We need the shaft that takes a belt pulley's torque to the large gear of a robot's swing axis. Heights are in mm from the pulley's lower face.

The pulley has an 8 mm bore, 9.7 long, a keyway for a 2 x 2 x 10 key, and two M3 set screws at height 6.35, 90° apart. One bears on the key. Two 688 bearings (8 x 16 x 5) sit at 11.2 to 16.2 and 26.7 to 31.7; their inner rings are pressed on. The gear between them has 102 teeth, module 0.8, 15° left-hand helix, with its face from 17.2 to 25.2. The centre distance is 49.28 and the ratio 6:1. Both bearings sit in an eccentric, which is turned at assembly until the mesh has 0.01 mm of play at its tightest.

Peak torque is 2 N m, reversing, at up to 360 rpm. The gear runs in grease, and play in the mesh shows at the robot's fingertips. Yearly need: 200.

A ratio of 6:1 to 102 teeth fixes 17 right-hand teeth and a pitch diameter of 14.08 mm. At 2 N m the tooth force is 2 / 0.00704 = 284 N. On an 8 mm face that gives about 284 / (8 × 0.8 × 0.3) = 148 MPa at the root. I choose 42CrMo4 and harden the teeth by induction for wear.

Shaft and teeth are one piece, because a separate pinion on an 8 mm shaft would add a joint and its run-out. It is turned and hobbed, and the bearing seats are ground 0.004 mm over 8. Teeth 9 mm wide overlap the gear by 0.5 mm at each side. They are cut 0.03 mm thin, and the eccentric takes up the play.

A 10.5 mm collar gives both inner rings a shoulder. Below the bearings the shaft is 7.98 mm, so the lower one slides on freely until its seat. The key seat is open at the end, and a flat 0.5 mm deep takes the second set screw.

The part in FreeCAD (millimetres):

```python
"""Pinion shaft. The pulley's lower face, from which the brief counts heights, is at z = 3.8."""

import math
import FreeCAD as App
import Part
from FreeCAD import Vector

LEAD_IN = 0.5  # chamfer on both ends
TIGHT = 0.004
PULLEY_FACE = 10.3
PULLEY_RIM = 1.2
PULLEY_W = PULLEY_FACE + 2 * PULLEY_RIM
FLAT = 0.5  # depth of a shaft's flats
KEY_W = 2
KEY_L = 10
KEY_SEAT = 1.2
MODULE = 0.8
HELIX = 15
PINION_TEETH = 17
BACKLASH = 0.03
GEAR_Z = 21
GEAR_W = 8
PINION_W = 9
PINION_FLAT = 6
PINION_Z = GEAR_Z - (PINION_W - GEAR_W) / 2
SMALL_BEARING = (8, 16, 5)  # 688
PINION_LOW = 15
PINION_HIGH = 30.5
PINION_COLLAR = 10.5
PINION_SEAT, PINION_END = SMALL_BEARING[0] + TIGHT, SMALL_BEARING[0] - 0.02
SWING_PULLEY_Z = 3.8


def turned(points):
    """Solid of revolution about Z from the corners (r, z) of its half section."""
    corners = [Vector(r, 0, z) for r, z in points]
    section = Part.Face(Part.makePolygon(corners + corners[:1]))
    return section.revolve(Vector(0, 0, 0), Vector(0, 0, 1), 360)


def gear_face(module, teeth, backlash, helix=0):
    """Transverse section of a 20 degree involute gear, with a tooth on +x."""
    slant = math.cos(math.radians(helix))
    pitch, pressure = module * teeth / slant / 2, math.atan(math.tan(math.radians(20)) / slant)
    base, root, tip = pitch * math.cos(pressure), pitch - 1.25 * module, pitch + module
    start = max(base, root)

    def flank(k, side, r):
        roll = math.acos(base / max(r, base))
        half = (math.pi / teeth - backlash / pitch) / 2 + math.tan(pressure) - pressure - math.tan(roll) + roll
        angle = 2 * math.pi * k / teeth + side * half
        return Vector(r * math.cos(angle), r * math.sin(angle), 0)

    edges = []
    for k in range(teeth):
        if root < start:
            edges.append(Part.makeLine(flank(k, -1, root), flank(k, -1, start)))
        edges.append(Part.Arc(*[flank(k, -1, r) for r in (start, pitch, tip)]).toShape())
        edges.append(Part.makeLine(flank(k, -1, tip), flank(k, 1, tip)))
        edges.append(Part.Arc(*[flank(k, 1, r) for r in (tip, pitch, start)]).toShape())
        if root < start:
            edges.append(Part.makeLine(flank(k, 1, start), flank(k, 1, root)))
        edges.append(Part.makeLine(flank(k, 1, root), flank(k + 1, -1, root)))
    return Part.Face(Part.Wire(edges))


def helical_teeth(teeth, helix, z, width):
    twist = math.degrees(2 * width * math.sin(math.radians(helix)) / (MODULE * teeth))
    face = gear_face(MODULE, teeth, BACKLASH, helix)
    spine = Part.makePolygon([Vector(0, 0, 0), Vector(0, 0, width)])
    guide = Part.makeHelix(width * 360 / twist, width, 1)
    sweep = Part.BRepOffsetAPI.MakePipeShell(spine)
    sweep.setAuxiliarySpine(guide, True, 0)
    sweep.add(face.OuterWire)
    sweep.build()
    sweep.makeSolid()
    gear = sweep.shape()
    gear.rotate(Vector(0, 0, 0), Vector(0, 0, 1), -twist / 2)
    gear.translate(Vector(0, 0, z))
    return gear


PINION_TOP = PINION_HIGH + SMALL_BEARING[2]
PINION_SHOULDER = PINION_LOW + SMALL_BEARING[2]
PINION_SHAFT = [
    (0, SWING_PULLEY_Z),
    (PINION_END / 2 - LEAD_IN, SWING_PULLEY_Z),
    (PINION_END / 2, SWING_PULLEY_Z + LEAD_IN),
    (PINION_END / 2, PINION_LOW),
    (PINION_SEAT / 2, PINION_LOW),
    (PINION_SEAT / 2, PINION_SHOULDER),
    (PINION_COLLAR / 2, PINION_SHOULDER),
    (PINION_COLLAR / 2, PINION_HIGH),
    (PINION_SEAT / 2, PINION_HIGH),
    (PINION_SEAT / 2, PINION_TOP - LEAD_IN),
    (PINION_SEAT / 2 - LEAD_IN, PINION_TOP),
    (0, PINION_TOP),
]

part = turned(PINION_SHAFT).fuse(helical_teeth(PINION_TEETH, HELIX, PINION_Z, PINION_W))

# key seat, open at the end
seat_x = SMALL_BEARING[0] / 2 - KEY_SEAT
seat_low = SWING_PULLEY_Z - KEY_W
seat_high = SWING_PULLEY_Z + KEY_L - KEY_W / 2  # centre of the round end
sides = Part.makePolygon([
    Vector(seat_x, KEY_W / 2, seat_high),
    Vector(seat_x, KEY_W / 2, seat_low),
    Vector(seat_x, -KEY_W / 2, seat_low),
    Vector(seat_x, -KEY_W / 2, seat_high),
])
round_end = Part.Arc(
    Vector(seat_x, -KEY_W / 2, seat_high),
    Vector(seat_x, 0, seat_high + KEY_W / 2),
    Vector(seat_x, KEY_W / 2, seat_high),
).toShape()
key_seat = Part.Face(Part.Wire(sides.Edges + [round_end])).extrude(Vector(KEY_W, 0, 0))
part = part.cut(key_seat)

# flat for the set screw on +y
reach = SMALL_BEARING[0] / 2 - FLAT
flat_z = SWING_PULLEY_Z + (PULLEY_W - PINION_FLAT) / 2
part = part.cut(Part.makeBox(4 * reach, reach, PINION_FLAT, Vector(-2 * reach, reach, flat_z)))

result = part
Part.show(result)
```
